Small free rollers steady a toy robot at the front and rear of each foot while two rubber-tyred wheels drive it. Each turns on a fixed 2 mm steel pin between two faces 3.4 mm apart, in a round pocket of 10.8 mm. The front pins are 5.2 mm above the floor and those rollers should almost touch it; the rear pins are at 6.9 mm and their rollers should hang about 2 mm clear. One size must serve both. The robot rolls at up to 0.3 m/s and often spins on the spot, which drags the front rollers sideways. A child leaning on the toy can put 25 N on one. It runs dry, indoors, and 800,000 are needed a year.

Sideways dragging decides the material: the roller must be hard and slippery, and it must run dry on steel. Acetal is both. At 800,000 a year it is injection moulded in one shot, with no bush or tyre.

The tread is drawn at 10 mm, and the rounding of its crown brings it down to 9.88 mm. A free roller hangs 0.1 mm low on its pin, by half the play in its bore. That leaves the front roller 5.2 − 0.1 − 4.94 = 0.16 mm above the floor line and the rear one 6.9 − 0.1 − 4.94 = 1.86 mm. The tread is crowned with a 2 mm radius, so that it slides across the floor without an edge to catch. The mould parts at the crown.

The bore is 2.2 mm, for 0.2 mm of running play. Under 25 N the pressure on the pin is 25 / (2 × 3) = 4 MPa, which is low for occasional load.

The hub is 3 mm wide and leaves 0.2 mm to each face. The rim is only 2.4 mm wide, so just the small hub rubs. Between them the web is 1.2 mm thick, which keeps sections thin and cooling quick.

The part in CadQuery (millimetres):

```python
"""Idler."""

import cadquery as cq

PLAY = 0.2  # running fits, on the diameter
IDLER_D, IDLER_W = 10, 3
IDLER_PIN_D = 2


hub, half, tread = IDLER_PIN_D / 2 + PLAY / 2, IDLER_W / 2, IDLER_D / 2
profile = [(hub, -half), (hub + 1.1, -half), (hub + 1.4, -0.6), (tread - 1.4, -0.6), (tread - 1.1, -1.2), (tread - 0.3, -1.2), (tread, 0)]
profile += [(r, -z) for r, z in profile[-2::-1]]
section = cq.Sketch().polygon(profile + profile[:1]).vertices(">X").fillet(2).reset()
idler = cq.Workplane("XZ").placeSketch(section).revolve(360, (0, 0, 0), (0, 1, 0))

result = idler
```
